Each mains terminal of a DIN rail power supply needs a conductor from the clamped wire to a small board behind it.

- Current: 5.5 A, for ten years without upkeep.
- Datum: the face on which the wire is pressed.
- A clamp spring pushes the wire onto that face with up to 14 N (estimated). Its other leg, 11.7 mm long and 3.2 mm wide, pushes the opposite way 18 mm from the datum. The nylon housing must not carry this force.
- The chamber is 4.3 mm wide and 19.3 mm high, loaded from behind and then shut by a plug with slots in line with the board's holes.
- The wire's funnel ends 8.3 mm ahead of the plug. Its body lies ahead of that, down to 7.8 mm from the datum.
- The board is 1.6 mm thick and starts 2.8 mm behind the plug's face. It has 1.5 mm holes 2.2 and 11.2 mm from the datum, 2.1 mm beside the wire's axis.
- Yearly need: 150,000.

Wire and spring push apart on two faces 18 mm from each other, and the nylon must not take that force. A channel answers this: one flange takes the wire, the other the spring's fixed leg, and the web ties them together.

The bar is blanked from 0.6 mm copper strip, folded twice and tinned, which helps both the soldering and the contact. The inside bend radius is 0.5 mm.

The wire flange is 8.3 mm long, all the room between funnel and plug. It carries 5.5 / (8.3 × 0.6) = 1.1 A/mm². The spring flange is 11.7 mm long and supports the whole straight leg. The web's front edge slopes between the two, behind the funnel's body.

Two pins of 1.2 × 0.6 mm carry 5.5 / 1.44 = 3.8 A/mm². Their diagonal is 1.34 mm, so they enter the 1.5 mm holes. They lie in the plane of the web and need no further bend, and they stand 1.4 mm out of the board for soldering.

CAD program (build123d, mm):

```python
"""Input bar. The wire lies along z at x = 0 and is pressed on the face y = 1.2, the brief's datum; the plug's face is at z = 19.5."""

from collections import namedtuple
from build123d import *

WIDTH = 60
SIDE = WIDTH / 2
PANEL_T = 2
PLAY = 0.1
Clamp = namedtuple("Clamp", "room span funnel throat bore bar_t bar_r pins pin_w spring_t bow swing")
MEDIUM = Clamp(4.2, 18, 11.2, 1.2, 3, 0.6, 0.5, (-1, -10), 1.2, 0.55, 3.2, 19.5)  # 0.75 to 2.5 mm2 stripped 10, collared ferrules to 1.5 mm2
SMALL = MEDIUM._replace(span=13.5, funnel=8.4, throat=0.9, bore=2.4, pins=(-1,), pin_w=1, spring_t=0.4, bow=2.4)  # to 1.5 mm2 stripped 8
Block = namedtuple("Block", "poles pitch width above below proud depth mouth release release_y clamp")
INPUT = Block(5, 5.3, 27.6, 3.3, 10.4, 1.5, 21, (4.6, 4.6), (2.8, 3), 4.4, MEDIUM)
ALARM = Block(2, 5.2, 12, 4.3, 9.6, 0.5, 16, (3.7, 3.7), (3.4, 2.3), 4, SMALL)
ALARM_AT = Plane((18.8, -ALARM.proud, 85.2), (0, 0, 1), (0, 1, 0)).location
CELL_T = 1
BACK_T = 1.3
PLUG_H = 1.5
SILL_T = 0.7
BOARD_T = 1.6
STANDOFF_L = 5
LEAD_OUT = 1.4
THROUGH = BOARD_T + LEAD_OUT
MAIN_X = SIDE - STANDOFF_L - BOARD_T
CUT = Mode.SUBTRACT


def outline(corners):
    """A face from corners (u, v), or (u, v, radius) where they are rounded."""
    with BuildSketch() as sketch:
        Polygon(*[c[:2] for c in corners], align=None)
        for u, v, r in (c for c in corners if len(c) == 3):
            fillet(sketch.vertices().sort_by_distance((u, v))[0], r)
    return sketch.sketch


def shoulder(block):
    """Where (z) a block widens behind the panel, on which it bears when a wire is pulled."""
    return block.proud + PANEL_T + PLAY


def sill(block):
    return -block.release_y - block.release[1] / 2 - SILL_T


def cage(c):
    """A current bar's outer faces: the free edges of its flanges and its web (x), under the spring and over the wire (y)."""
    web = (c.room + c.bar_t) / 2
    return web - c.room + PLAY, web, c.throat - c.span - c.bar_t, c.throat + c.bar_t


def bow(block):
    """Centre (y, z) of a clamp spring's bow."""
    c = block.clamp
    return c.throat - c.span + c.bow, shoulder(block) + CELL_T + c.bow


def web_front(block):
    """Corners (y, z) of a bar's front edge, which runs from the funnel's end to the spring's bow."""
    c = block.clamp
    return [(sill(block), c.funnel), (c.throat - c.span + 2 * c.bar_r, bow(block)[1])]


def pin_edge(block):
    """Corners (y, z) of a bar's solder pins; the alarm's pin turns toward the main board."""
    c, end = block.clamp, block.depth
    root, half, tip = end - PLUG_H, c.pin_w / 2, end + BACK_T + THROUGH
    if block is ALARM:
        y, tip = c.pins[0], MAIN_X + THROUGH - ALARM_AT.position.X
        return [(y + half, root), (y + half, end - c.pin_w), (tip, end - c.pin_w), (tip, end), (y - half, end), (y - half, root)]
    return [at for y in c.pins for at in ((y + half, root), (y + half, tip), (y - half, tip), (y - half, root))]


block = INPUT

c, start, pins = block.clamp, bow(block)[1], pin_edge(block)
(edge, web, low, top), t, r = cage(c), c.bar_t, c.bar_r
with BuildPart() as bar:
    with BuildSketch(Plane.XY.offset(start)):
        add(outline([(edge, top), (web, top, r + t), (web, low, r + t), (edge, low), (edge, low + t), (web - t, low + t, r), (web - t, top - t, r), (edge, top - t)]))
    extrude(amount=block.depth - PLUG_H - start)
    with BuildSketch(Plane.YZ):
        add(outline([(top, start), (top, c.funnel), *web_front(block)]))
    extrude(amount=c.room, both=True, mode=CUT)
    with BuildSketch(Plane.YZ.offset(web - t)):
        add(outline([(pins[0][0], c.funnel), *pins, (pins[-1][0], c.funnel)]))
    extrude(amount=t)

result = bar.part
```
